Design the moving iron of a magnetic trip. When a fault current flows, the coil round it pulls it down onto a fixed core.

It slides in a plastic tube whose bore is 5.1 mm at the upper stop and widens to 5.3 mm at the core. The faces of stop and core are 10.5 mm apart, and the trip needs a stroke of 2.5 mm. A plastic rod is to be moulded through it along the axis: 2.6 mm thick above, 1.9 mm below, where it passes a 2.3 mm hole in the core. The rod pulls a trip bar with 1.5 N against up to 1.1 N of spring and also strikes a contact, so it must not shift in your part either way.

Keep it light, since it has to act within milliseconds. No lathe work is possible. We need 1.5 million a year.

Stroke fixes the length: 10.5 less 2.5 leaves 8.0 mm. The diameter is 4.9 mm, 0.1 mm a side in the tube's narrow end, so the magnetic gap stays small without binding.

The rod has to be locked both ways without a groove, which a header can't form. I extrude a 2.3 mm bore 3.5 mm deep from each end and pierce the 1 mm web between them to 1.7 mm. Plastic that flows through this waist is keyed on both sides. Its neck of 2.3 mm² carries 2.6 N at about 1 MPa, which leaves plenty for the blow at the end of the stroke.

Soft C10C steel suits both magnet and header. The piece weighs about 0.9 g. It is zinc plated before the rod is moulded in.

The part in OpenSCAD (millimetres):

```openscad
// Plunger.

$fn = 96;

core_z = 26.5;  // top of the core
stroke = 2.5;
plunger_d = 4.9;
plunger_bore = 2.3;
plunger_waist = [1.7, 1];  // diameter, length
plunger_top = 37;
eps = 0.01;

plunger_l = plunger_top - core_z - stroke;

module plunger() {
    difference() {
        cylinder(d = plunger_d, h = plunger_l);
        translate([0, 0, -eps])
            cylinder(d = plunger_waist[0], h = plunger_l + 2 * eps);
        for (end = [0, plunger_l])
            translate([0, 0, end])
                cylinder(d = plunger_bore, h = plunger_l - plunger_waist[1], center = true);
    }
}

plunger();
```
